Needed: the link between shoulder and elbow of a bench robot arm, 2,000 a year. Wires run through it, and a paste hose is tied to its outside.

Z runs along the link from the mouth of the shoulder's socket.

- Shoulder socket: bore 78 mm, 9 mm deep, mouth at z = 0. Eight M4 × 8 screws come in radially at z = −4.5, every 45° from 22.5°, their heads seated at radius 41.5.
- Elbow socket: bore 65 mm, 7 mm deep, mouth at z = 131.45. Six M3 × 6 screws at z = 134.95, every 60° from 30°, heads seated at radius 35.05.
- Each socket has a notch at 0° for a 2 mm dowel, 2 mm inside the mouth.
- Rubber bands cover both seams. They lie on 87.6 mm up to z = 2, and on 73.6 mm from z = 129.95. Beyond them the outside is 90 and 76 mm.
- Load: 71 N m, in bending or twist.
- The folded forearm passes 61 mm from the axis.

Every interface is round and on one axis, so the link is turned from thick 6061 tube, 90 mm outside, and then drilled. That keeps both spigots true to each other.

The spigots are 77.92 and 64.92 mm across, 0.08 mm under their sockets, and stop 0.2 mm short of the socket floors so that the shoulders seat. Between the seams the outside drops to 66 mm to save weight, over flares 15 and 6 mm long.

The bore is 57 mm, and opens to 66 mm at the shoulder end. Spigot walls of 6 and 4 mm are tapped right through; the M4 screws end 0.5 mm short of the bore, so no tip reaches the wires.

Strength is not the limit. At the thinner spigot, 71 N m gives 71,000 × 32.5 / 354,000 = 6.5 MPa before the holes are counted.

The part in CadQuery (millimetres):

```python
"""Upper tube."""

import cadquery as cq

UPPER_ARM = 243.65
SEAM_GAP = 0.3
PRESS = 0.02
SPIGOT_PLAY = 0.08
LEAD_IN = 0.5
DOWEL_D = 2
DOWEL_SETBACK = 2


class Size:
    """One size of joint module."""

    def __init__(s, r, port, socket, lap, band_t, spigot_r, seam_screw):
        s.r = r  # outside radius
        s.port = port  # axis to the mouth of the side port
        s.socket = socket  # depth of the seam's socket
        s.lap = lap  # how far the band reaches over the seam
        s.spigot_r = spigot_r
        s.seam_screw = seam_screw  # thread, length, count
        s.rebate_r = r - band_t


LARGE = Size(r=45, port=63.2, socket=9, lap=1.7, band_t=1.2, spigot_r=39, seam_screw=(4, 8, 8))
MEDIUM = Size(r=38, port=49, socket=7, lap=1.2, band_t=1.2, spigot_r=32.5, seam_screw=(3, 6, 6))
UPPER_TUBE_R, UPPER_TUBE_BORE_R, UPPER_FLARES = 33, 28.5, (15, 6)
TUBE_LAND, FLARE_BLEND = 2.5, 6
UPPER_TUBE_LENGTH = UPPER_ARM - LARGE.port - MEDIUM.port


def spaced(count, offset=0.5):
    return [(k + offset) * 360 / count for k in range(count)]


def spigot_holes(s, mouth, way, bore_r):
    """The radial screw holes and the dowel hole through a spigot's wall."""
    thread, _, count = s.seam_screw
    depth = s.spigot_r - bore_r + 0.5
    start = s.spigot_r - depth
    screw = cq.Workplane("YZ", origin=(start, 0, mouth - way * s.socket / 2)).circle(thread / 2).extrude(depth)
    dowel = cq.Workplane("YZ", origin=(start, 0, mouth + way * -DOWEL_SETBACK)).circle((DOWEL_D - PRESS) / 2).extrude(depth)
    return [screw.rotate((0, 0, 0), (0, 0, 1), a) for a in spaced(count)] + [dowel]


def spigot_profile(s, mouth, way):
    """From a spigot's end to the shoulder that meets the socket's mouth; way is +1 if it points down."""
    r = s.spigot_r - SPIGOT_PLAY / 2
    return [(r, mouth - way * (s.socket - 0.2)), (r, mouth)]


def tube_end(s, mouth, way, tube_r, flare):
    """Spigot, band lap, land and flare at one end of a tube."""
    lap = mouth + way * (SEAM_GAP + s.lap)
    return [*spigot_profile(s, mouth, way), (s.rebate_r, mouth), (s.rebate_r, lap), (s.r, lap), (s.r, lap + way * TUBE_LAND),
            (tube_r, lap + way * (TUBE_LAND + flare))]


def rings_at(*heights):
    """Picks the circular edges at these heights on the axis."""
    return lambda e: e.geomType() == "CIRCLE" and any(abs(e.Center().z - z) < 0.01 for z in heights)


UPPER_TUBE_MOUTH_R = LARGE.spigot_r - 6


def make_upper_tube():
    low = tube_end(LARGE, 0, 1, UPPER_TUBE_R, UPPER_FLARES[0])
    high = tube_end(MEDIUM, UPPER_TUBE_LENGTH, -1, UPPER_TUBE_R, UPPER_FLARES[1])
    profile = [(UPPER_TUBE_MOUTH_R, low[0][1]), *low, *high[::-1], (UPPER_TUBE_BORE_R, high[0][1]),
               (UPPER_TUBE_BORE_R, UPPER_FLARES[0] + 3), (UPPER_TUBE_MOUTH_R, UPPER_FLARES[0] - 3)]
    tube = (
        cq.Workplane("XZ")
        .polyline(profile).close()
        .revolve(360, (0, 0, 0), (0, 1, 0))
        .faces("<Z or >Z").edges().chamfer(LEAD_IN)
    )
    tube = tube.edges().filter(rings_at(low[-2][1], high[-2][1])).fillet(2)
    tube = tube.edges().filter(rings_at(low[-1][1], high[-1][1])).fillet(FLARE_BLEND)

    holes = (spigot_holes(LARGE, 0, 1, UPPER_TUBE_MOUTH_R)
             + spigot_holes(MEDIUM, UPPER_TUBE_LENGTH, -1, UPPER_TUBE_BORE_R))
    for hole in holes:
        tube = tube.cut(hole)
    return tube


result = make_upper_tube()
```
